Please design the axle that turns one driven wheel of a patrol robot. Measure from the inner end of the inboard bearing, positive outward.

Inboard, a gearbox's hollow output has a 20 mm bore from -8.5 to -77 with a 6 mm keyway. It must carry no axial load. Two 6205 bearings (25 bore, inner rings 33.6 across) lie at 0 to 15 and 25 to 40, with a loose ring between their inner rings. The wheel hub, 25 bore with an 8 mm keyway, lies at 40 to 72. Outside it come a 6 mm washer and an M16 lock nut 19.6 high. Nut, hub and inner rings are to be clamped as one stack.

Torque is 34 N m, 80 peak. The tyre, of radius 165 and centred at 42, brings 500 N upward and 250 N sideways at the ground. Make 120 a year.

Everything here is round, so the shaft is turned from C45. The keyways are then milled, the bearing journal ground and the rest blackened.

A 31 mm collar from -4 to 0 is the stop for the whole stack, and stays inside the bearing's inner ring. The journal is 25.01 for a light press fit. The hub's seat drops to 24.97, so the hub slides on. That seat ends at 71, 1 mm inside the hub, so the washer bears on the hub and not on the shaft. The thread ends at 98, flush with the nut within half a millimetre.

Inboard, 19.98 mm slides in the gearbox, so no thrust reaches it. Counting only the 16.5 mm circle under that keyway, 80 N m gives 91 MPa of shear. At the outer bearing the wheel bends the shaft with 500 × 9.5 mm + 250 × 165 mm = 46 N m. Even on the 21 mm circle under the hub's keyway that is 51 MPa. Both are well inside what C45 carries.

CAD program (FreeCAD, mm):

```python
"""Wheel shaft."""

import FreeCAD as App
import Part
from FreeCAD import Vector


def turn(steps):
    """Revolves an outline of (diameter, z) about z."""
    points = [Vector(d / 2, 0, z) for d, z in steps]
    face = Part.Face(Part.makePolygon(points + points[:1]))
    return face.revolve(Vector(0, 0, 0), Vector(0, 0, 1), 360)


def make_key(width, high, length):
    r = width / 2
    x = length / 2 - r
    slot = Part.Wire([
        Part.LineSegment(Vector(-x, -r, 0), Vector(x, -r, 0)).toShape(),
        Part.Arc(Vector(x, -r, 0), Vector(x + r, 0, 0), Vector(x, r, 0)).toShape(),
        Part.LineSegment(Vector(x, r, 0), Vector(-x, r, 0)).toShape(),
        Part.Arc(Vector(-x, r, 0), Vector(-x - r, 0, 0), Vector(-x, -r, 0)).toShape(),
    ])
    return Part.Face(slot).extrude(Vector(0, 0, high))


WHEEL_BEARING = (25, 52, 15)
HUB_Z = 40
HUB_END = 72
SHAFT_END = 98
JOURNAL = WHEEL_BEARING[0] + 0.01  # k6, ground
KEYS = {"Gearbox key": ((6, 6, 40), -34, 10 - 3.5), "Hub key": ((8, 7, 25), 56, 12.5 - 4)}  # sizes, middle, floor of the keyway


def key_place(name):
    _, middle, floor = KEYS[name]
    return App.Placement(Vector(floor, 0, middle), App.Rotation(Vector(0, 1, 0), 90))


def make_wheel_shaft():
    relief = HUB_END - 1
    shaft = turn([(0, -62), (18.98, -62), (19.98, -61.5), (19.98, -4), (31, -4), (31, 0), (JOURNAL, 0), (JOURNAL, HUB_Z - 0.5), (24.97, HUB_Z - 0.5), (24.97, relief - 0.5), (23.97, relief),
                  (13, relief), (13, relief + 3), (16, relief + 3), (16, SHAFT_END - 1.5), (13, SHAFT_END), (0, SHAFT_END)])  # M16
    for name, (sizes, _, _) in KEYS.items():
        shaft = shaft.cut(make_key(*sizes).transformed(key_place(name).toMatrix()))
    return shaft


result = make_wheel_shaft()
Part.show(result)
```
